The casing of an end-suction water pump collects 20 m³/h from a Ø166 mm impeller, stands on the plinth and carries both pipes. Measured from where the shaft and delivery axes cross, x toward the motor: suction face at x = -80 (PN16 DN50, four Ø18 holes on 125); delivery face 160 above (DN32, four Ø18 on 100); four M12 anchors 132 below, at 70 × 190; impeller outlet, 8 wide, centred at x = 7, with a Ø70 neck ring from x = -27 to -13; back cover's Ø174 spigot from x = 19 to 44, held together with the motor's bracket by six M10 screws on 220; G1/4 plugs for filling and draining. It sees 12 bar, 16 on test, water at 70 °C and 400 N from each pipe, and 6,000 are needed yearly.

One piece has to be spiral, pipe support and feet, with hollows no tool can reach, so it is grey iron, sand cast over cores.

The mould parts at x = 0, the volute's middle plane, and outside faces lean 1° from there. The suction flange's back would lock in the sand, so an outside core forms it. The spiral's outer radius grows evenly from 87.5 to 98.5 mm and its width from 24 to 32 mm, which leaves about 8 mm of iron at the largest section. A bore of Ø70.5 gives the neck ring 0.25 mm a side.

The delivery flange is 13 mm thick at its rim. Its back is a cone that runs into a hub and stiffens it against the bolts, with sunk flat seats for the nuts. The feet are 14 mm thick and 100 mm long, under webs that lean in toward the volute, each with an 8 mm rib. Ribs of the same thickness tie the suction flange to the front wall. Six lugs are tapped M10, 22 mm deep. All six run on to x = 0. They stand up to 17 mm proud of the volute, so if one ended short of the parting, at x = 14, the sand in front would hold the pattern fast.

The part in build123d (millimetres):

```python
"""Casing."""

import math
from functools import cache
from build123d import *

AXIS_H = 132
OUTLET_H = 160
INLET_X = -80
FOOT_L, FOOT_W, FOOT_T, FEET_ACROSS = 100, 48, 14, 240
ANCHOR_ALONG, ANCHOR_ACROSS, ANCHOR_D = 70, 190, 14  # for M12 anchors
SAND_DRAFT = 1
IRON_STOCK = 2.5  # on the machined faces of sand castings
INLET = dict(bore=50, rim=165, circle=125, raised=102, thick=18, plate=18, gap=4, boss=77, boss_h=7, thread=59.61, pipe_room=61, cap=64, cap_h=13)
OUTLET = dict(bore=32, rim=140, circle=100, raised=78, thick=15, plate=15, gap=3, boss=62, boss_h=4.5, thread=41.91, pipe_room=43, cap=45, cap_h=11)
RAISED_H = 2
FLANGE_HOLE_D = 18
PIPE_ROOM_DEPTH = 6  # in each mouth of the casing, for the end of an ISO 7-1 pipe at its longest make-up
OUTLET_RIM_T, GAUGE_BOSS_T = 13, 18.5
OUTLET_HUB, OUTLET_HUB_END = (31, 22), (17, 46)
NUT_SEAT_D, NUT_SEAT_DEPTH = 29, 7.5  # sunk into the outlet flange's conical back, from which a nut stands 9 or more for the spanner; the inlet flange's back is cored flat
CASING_BACK_X, RING_R = 44, 103
LUG_R, LUG_CIRCLE, LUG_COUNT = 12, 220, 6
VOLUTE_R, VOLUTE_W, VOLUTE_CORNER, VOLUTE_SHOULDER_X = 106, 32, 9, 32
RIB_T, FOOT_EDGE_R = 8, 2.5
CHAMBER_D = 174  # base circle of the volute and seat of the cover
IMPELLER_X = 7  # middle of the impeller's outlet
FRONT_GAP = 5.5  # between front shroud and front wall, which both stay as cast
NECK_RING_D, NECK_RING_PLAY, FRONT_WALL_X = 70, 0.5, IMPELLER_X - 22.5
DISCHARGE_PATH = [(-99, -34), (-106.5, 0), (-101, 36.5), (-83.5, 70), (-62, 92), (-43.5, 107), (-30.5, 121.5), (-24.5, 136), (-23, 149)]
DISCHARGE_SIZES = [(35, 29, 9, 0), (35, 31.5, 8.5, 0), (35, 34, 8, 0), (35, 37, 8, 0.5), (35, 39.5, 8, 1), (36, 41.5, 8.5, 1.5), (40, 43, 9.5, 1.5), (47, 44, 12, 1),
                   (51, 45, 15, 0.5), (48, 45.5, 18.5, 0), (46, 46, 22, 0)]
SPIRAL_START, SPIRAL_END, SPIRAL_FRONT_X, SPIRAL_STEPS = (120, 87.5, 24, 5), (-180, 98.5, 32, 9), -7, 15
CUTWATER_BAY_AT, CUTWATER_BAY_R, CUTWATER_EDGE_R = (3.5, -23, 86), 11, 1.2
DIFFUSER_PATH = [(-SPIRAL_END[1], 0), (-93.5, 34), (-77.5, 65), (-57, 86.5), (-38.5, 102), (-24.5, 118), (-17.5, 134), (-15.5, 152)]
DIFFUSER_SIZES = [(26, *SPIRAL_END[2:], SPIRAL_FRONT_X + SPIRAL_END[2] / 2), (26, 32, 9.5, 8), (26, 31.5, 10, 7), (26, 31, 10, 6), (25, 30, 10, 4.5),
                  (24, 29, 10, 3.5), (24, 29, 10.5, 2.5), (25.5, 29, 11, 1.5), (27, 29.5, 11.5, 0.5), (29, 30, 13, 0), (31, 31, 15, 0)]
PLUG_D = 13.16
PLUG_DRILL = 11.8
FILL_Y = -77.5
FILL_H, PLUG_BOSS_R = 108, 12
DRAIN_X, DRAIN_H = -21.5, -91
IMPELLER_OUT_W = 8
EYE_D = 58
SHROUD_T = 4
SHROUDS_X = [IMPELLER_X + side * (IMPELLER_OUT_W / 2 + SHROUD_T) for side in (-1, 1)]
EYE_X, FRONT_RING_X, HUB_FRONT_X, HUB_BACK_X, NECK_RING_X = [IMPELLER_X + x for x in (-34, -20, -12, 16, 20)]
COVER_X = IMPELLER_X + 12
PITCH = {4: 0.7, 5: 0.8, 6: 1, 10: 1.5, 16: 2}
CASING_SCREW = (10, 35)
CASING_TAP = (CASING_SCREW[0], 22, 25)
FILL_TAP, DRAIN_TAP = (PLUG_D, 13, 55), (PLUG_D, 19, 21.5)


def polar(radius, angle):
    return radius * math.cos(math.radians(angle)), radius * math.sin(math.radians(angle))


def across(x):
    """The plane square to the shaft at a station; its own x and y are the pump's y and z."""
    return Plane.YZ.offset(x)


def outline(points, plane=Plane.XY):
    """A closed sketch through (u, v) corners; a third number rounds that corner. On XY it is a half section (x, radius)."""
    with BuildSketch(plane) as sketch:
        Polygon(*[p[:2] for p in points], align=None)
        for u, v, radius in (p for p in points if len(p) == 3):
            fillet(sketch.vertices().sort_by_distance((u, v, 0))[0], radius)
    return sketch.sketch


def turned(points):
    """A body round z, from its half section (radius, z)."""
    with BuildPart() as part:
        revolve(outline(points, Plane.XZ), Axis.Z)
    return part.part


def coaxial(points):
    """A body round the shaft, from its half section (x, radius)."""
    with BuildPart() as part:
        revolve(outline(points), Axis.X)
    return part.part


def bored(points):
    """All that lies between an outline (x, radius) and the axis."""
    return coaxial([(points[0][0], 0), *points, (points[-1][0], 0)])


def slope(angle):
    return math.tan(math.radians(angle))


@cache
def tapped(d, depth, drilled, drill=None):
    """The room of a tapped hole from z = 0 downward: thread at its major diameter, then the drill and its point."""
    r = (drill or d - PITCH[d]) / 2
    with BuildPart() as hole:
        revolve(outline([(0, 0), (d / 2, 0), (d / 2, -depth), (r, -depth), (r, -drilled), (0, -drilled - 0.6 * r)], Plane.XZ), Axis.Z)
    return hole.part


def facing(at, way):
    """A place whose z axis points that way."""
    return Plane(at, z_dir=way).location


def flange_holes(flange):
    return PolarLocations(flange["circle"] / 2, 4, 45)


LUG_SPOTS = [polar(LUG_CIRCLE / 2, 360 / LUG_COUNT * k) for k in range(LUG_COUNT)]
ANCHOR_SPOTS = [(i * ANCHOR_ALONG / 2, j * ANCHOR_ACROSS / 2) for j in (-1, 1) for i in (-1, 1)]


def duct_sections(contour, sizes):
    """Rounded rectangles at even steps along a contour in the volute's middle plane, square to it and on its inner side."""
    path, sections = Edge.make_spline([Vector(0, y, z) for y, z in contour]), []
    for k, (depth, width, corner, x) in enumerate(sizes):
        t = k / (len(sizes) - 1)
        with BuildSketch(Plane(path @ t + (x, 0, 0), x_dir=(1, 0, 0), z_dir=path % t)) as section:
            RectangleRounded(width, depth, corner, align=(Align.CENTER, Align.MIN))
        sections.append(section.sketch)
    return sections


def lug():
    """One screw lug with its flanks, on +x of a sketch."""
    u, v = polar(LUG_R, 62)
    with BuildSketch() as sketch:
        with Locations((LUG_CIRCLE / 2, 0)):
            Circle(LUG_R)
            Polygon((u, -v), (u, v), (u - 20, v + 20 * u / v), (u - 20, -v - 20 * u / v), align=None)
    return sketch.sketch


def lugged_ring(x, inset=0):
    """The outline that casing, back cover and bracket share: a ring with six screw lugs."""
    with BuildSketch(across(x)) as ring:
        Circle(RING_R)
        with PolarLocations(0, LUG_COUNT):
            add(lug())
        fillet([v for v in ring.vertices() if abs(math.hypot(v.X, v.Y) - RING_R) < 0.01], 5)
        if inset:
            offset(amount=-inset)
    return ring.sketch


def junction(builder):
    """The edges along which the last feature meets the body, front to back."""
    return sorted(builder.edges(Select.NEW), key=lambda edge: [round(v, 2) for v in edge.center()])


def casing_foot():
    """The foot on the +y side: a sole with a web that leans in toward the axis, and the rib across it. Draft runs from the rib to both ends."""
    floor, outer, land = -AXIS_H, FEET_ACROSS / 2, RIB_T + 1
    top, inner, half = floor + FOOT_T + 0.7, outer - FOOT_W - 0.5, FOOT_L / 2
    with BuildPart() as foot:
        section = outline([(inner, floor - 5), (outer, floor - 5), (outer, top, FOOT_EDGE_R + 1), (inner + 9.5, top, 3), (inner - 15, top + 40), (inner - 31, top + 40), (inner, top - 1, 5)], across(land))
        extrude(section, -land)
        extrude(section, half + 1 - land, taper=SAND_DRAFT)
        mirror(about=Plane.YZ)
        extrude(outline([(-half, floor), (half, floor), (half, top - 1, 4), (6, top + 37), (-6, top + 37), (-half, top - 1, 4)], Plane.XZ), outer + 1, both=True, mode=Mode.INTERSECT)
        ends = [face for face in foot.faces() if abs(face.normal_at().X) > 0.3]
        fillet([e for face in ends for e in face.edges() if floor + 1 < e.center().Z < top + 36 and sum(e in other.edges() for other in ends) == 1], FOOT_EDGE_R)
    with BuildPart() as rib:
        extrude(outline([(outer - 6, top - 4), (outer - 19, top + 27, 90), (93.5, -40), (70, -60), (56, -82), (inner + 6, top - 4)], Plane.YZ), RIB_T / 2, both=True)
        fillet([e for e in rib.edges() if abs(e.center().X) > 1 and e.center().Y > 92 and e.center().Z > top], 2.5)
    return foot.part, rib.part


def casing_lugs():
    """All six lugs run on to the mould's parting at x = 0, so that no sand of their own mould half lies in front of them."""
    with BuildPart() as lugs:
        extrude(lugged_ring(CASING_BACK_X), -CASING_BACK_X, taper=-SAND_DRAFT)
    return lugs.part


def roof(ridge, back):
    """The room between two heights; at the first it falls away from the casing's parting by the draft."""
    half = OUTLET["rim"] / 2 + 1
    eaves = ridge + math.copysign(half * slope(SAND_DRAFT), back - ridge)
    with BuildPart() as part:
        extrude(outline([(-half, back), (half, back), (half, eaves), (0, ridge), (-half, eaves)], Plane.XZ), FEET_ACROSS, both=True)
    return part.part


def outlet_flange():
    """With its hub, and a blank gauge boss underneath that runs out to the rim."""
    rim, raised, step = OUTLET["rim"] / 2, OUTLET["raised"] / 2, OUTLET_H - RAISED_H
    (hub, hub_z), (end, end_z) = [(r, OUTLET_H - depth) for r, depth in (OUTLET_HUB, OUTLET_HUB_END)]
    under, crest = step - OUTLET_RIM_T, step - GAUGE_BOSS_T
    with BuildPart() as underside:
        add(turned([(0, end_z), (end, end_z), (hub, hub_z, 8), (rim + 1, under), (rim + 1, OUTLET_H), (0, OUTLET_H)]), rotation=(0, 0, 90))
        extrude(outline([(-14, crest + 9), (-7, crest, 5), (7, crest, 5), (14, crest + 9)], across(-rim - 2)), rim + 2 - OUTLET["bore"] / 4, taper=-SAND_DRAFT)
        fillet([edge for edge in junction(underside) if math.hypot(edge.center().X, edge.center().Y) < rim - 1], 5)
    with BuildPart() as flange:
        add(turned([(0, end_z), (rim, end_z), (rim, step), (raised, step), (raised, OUTLET_H), (0, OUTLET_H)]), rotation=(0, 0, 90))
        add(underside.part, mode=Mode.INTERSECT)
        fillet([edge for edge in flange.edges() if (middle := edge @ 0.5).Z < under + 1 and math.hypot(middle.X, middle.Y) > rim - 0.1], 2)
    return flange.part


@cache
def casing_outside():
    """The casing without its hollows. The mould parts at x = 0."""
    flange_back, half = INLET_X + INLET["thick"], VOLUTE_W / 2
    with BuildPart() as ribs:
        extrude(outline([(flange_back - 4, -53), (-18, -59), (-18, 59), (flange_back - 4, 53)]), RIB_T / 2, both=True)
        extrude(outline([(flange_back - 4, 0), (flange_back - 4, -46), (-34, -72, 8), (-14, -72), (-14, 0)], Plane.XZ), RIB_T / 2, both=True)
        fillet([e for e in ribs.edges() if abs((e % 0.5).X) > 0.5 and math.hypot(e.center().Y, e.center().Z) > 45], 3)
    with BuildPart() as fill_boss:
        with BuildSketch(Plane((0, FILL_Y + 25, FILL_H))):
            SlotCenterToCenter(50, 2 * PLUG_BOSS_R + 1, rotation=90)
        extrude(amount=-66)
        add(roof(FILL_H - 1, 0), mode=Mode.INTERSECT)
        fillet([e for e in fill_boss.edges() if e.center().Z > FILL_H - 2 and abs(e.center().X) > 1], 1.5)
        with Locations((0, FILL_Y, FILL_H)):
            Cylinder(PLUG_BOSS_R - 1.5, 2, align=(Align.CENTER, Align.CENTER, Align.MAX))
    with BuildPart() as body:
        # Inlet flange, suction neck, domed front wall and volute
        revolve(outline([(INLET_X, 0), (INLET_X, INLET["raised"] / 2), (INLET_X + RAISED_H, INLET["raised"] / 2), (INLET_X + RAISED_H, INLET["rim"] / 2),
                         (flange_back, INLET["rim"] / 2 + 0.3, 2), (flange_back, 33, 4), (-48, 34, 6), (-40, 42, 5), (-30.5, 42, 7), (-26, 61, 80), (-half, 91, 10),
                         (-half, VOLUTE_R - 0.3, VOLUTE_CORNER), (0, VOLUTE_R), (half + 3, VOLUTE_R - 0.4, 20), (VOLUTE_SHOULDER_X, RING_R - 1), (VOLUTE_SHOULDER_X, 0)], Plane.XZ), Axis.X)
        # Ribs behind the inlet flange: one at each side, one down toward the drain
        add(ribs.part)
        fillet(junction(body), 2.5)
        # Boss of the drain plug
        with BuildSketch(across(DRAIN_X)):
            with Locations((0, DRAIN_H)):
                Circle(PLUG_BOSS_R)
        extrude(amount=-DRAIN_X - 4, taper=-3)
        fillet(junction(body), 2)
        # Feet
        for member in casing_foot():
            add([member, member.mirror(Plane.XZ)])
            fillet(junction(body), 3.5)
        # The discharge grows out of the volute and bends up under the outlet flange
        loft(duct_sections(DISCHARGE_PATH, DISCHARGE_SIZES))
        add(outlet_flange())
        fillet(junction(body), 3)
        add(fill_boss.part)
        fillet(junction(body), 2)
        add(casing_lugs())
    return body.part


def spiral_sections():
    """Rounded rectangles round the impeller, whose outer radius, width and corners grow evenly from the cutwater on"""
    sections = []
    for k in range(SPIRAL_STEPS):
        angle, radius, width, corner = [a + (b - a) * k / SPIRAL_STEPS for a, b in zip(SPIRAL_START, SPIRAL_END)]
        with BuildSketch(Plane((SPIRAL_FRONT_X + width / 2, *polar(radius, angle)), x_dir=(1, 0, 0), z_dir=(0, *polar(1, angle - 90)))) as section:
            RectangleRounded(width, DIFFUSER_SIZES[0][0], corner, align=(Align.CENTER, Align.MIN))
        sections.append(section.sketch)
    return sections


@cache
def casing_waterway():
    """Suction bore, impeller chamber, spiral and diffuser as the core leaves them"""
    ring_r, seat_r = (NECK_RING_D + NECK_RING_PLAY) / 2 - IRON_STOCK, CHAMBER_D / 2 - IRON_STOCK
    diffuser = duct_sections(DIFFUSER_PATH, DIFFUSER_SIZES)
    with BuildPart() as water:
        revolve(outline([(INLET_X - 5, 0), (INLET_X - 5, INLET["bore"] / 2), (-62, INLET["bore"] / 2), (EYE_X - 2, EYE_D / 2), (EYE_X + 1, ring_r, 4), (FRONT_WALL_X, ring_r),
                         (FRONT_WALL_X, 39, 3), (FRONT_WALL_X + 3, 44, 5), (SHROUDS_X[0] - FRONT_GAP, seat_r + 1, 2), (COVER_X, seat_r), (CASING_BACK_X + 5, seat_r), (CASING_BACK_X + 5, 0)]), Axis.X)
        loft([*spiral_sections(), diffuser[0]])
        loft(diffuser)
        # The cutwater's nose is a half-round bay that runs out into both side walls
        with Locations(CUTWATER_BAY_AT):
            Sphere(CUTWATER_BAY_R, rotation=(0, 0, -90))
        fillet(junction(water), CUTWATER_EDGE_R)
        with BuildSketch(Plane.XY.offset(DIFFUSER_PATH[-1][1] - 3)):
            Circle(OUTLET["bore"] / 2)
        extrude(amount=OUTLET["thick"] + 5)
    return water.part


def casing_seats():
    """The bores (x, radius) for the cover (H7), with a lead-in for its O-ring, and for the impeller's neck ring"""
    seat, ring = CHAMBER_D / 2, (NECK_RING_D + NECK_RING_PLAY) / 2
    return ([(CASING_BACK_X, seat + 1), (CASING_BACK_X - 2.5, seat), (IMPELLER_X + 2, seat)],
            [(FRONT_WALL_X + 0.5, ring + 1), (FRONT_WALL_X - 0.5, ring), (EYE_X - 2, ring)])


with BuildPart() as casing:
    add(casing_outside())
    add(casing_waterway(), mode=Mode.SUBTRACT)
    add([bored(seat) for seat in casing_seats()], mode=Mode.SUBTRACT)
    for mouth, flange in ((facing((INLET_X, 0, 0), (-1, 0, 0)), INLET), (Pos(0, 0, OUTLET_H), OUTLET)):
        with Locations(mouth):
            Hole(flange["pipe_room"] / 2, PIPE_ROOM_DEPTH)
    with BuildSketch(across(INLET_X)):
        with flange_holes(INLET):
            Circle(FLANGE_HOLE_D / 2)
    extrude(amount=INLET["thick"], mode=Mode.SUBTRACT)
    with Locations(facing((0, 0, OUTLET_H - OUTLET["thick"] - NUT_SEAT_DEPTH), (0, 0, -1))):
        with flange_holes(OUTLET):
            CounterBoreHole(FLANGE_HOLE_D / 2, NUT_SEAT_D / 2, NUT_SEAT_DEPTH, OUTLET["thick"] + NUT_SEAT_DEPTH)
    with BuildSketch(Plane.XY.offset(-AXIS_H)):
        with Locations(*ANCHOR_SPOTS):
            Circle(ANCHOR_D / 2)
    extrude(amount=FOOT_T + 1, mode=Mode.SUBTRACT)
    with Locations(*[facing((CASING_BACK_X, y, z), (1, 0, 0)) for y, z in LUG_SPOTS]):
        add(tapped(*CASING_TAP), mode=Mode.SUBTRACT)
    with Locations((0, FILL_Y, FILL_H)):
        add(tapped(*FILL_TAP, PLUG_DRILL), mode=Mode.SUBTRACT)
    with Locations(facing((DRAIN_X, 0, DRAIN_H), (-1, 0, 0))):
        add(tapped(*DRAIN_TAP, PLUG_DRILL), mode=Mode.SUBTRACT)

result = casing.part
```
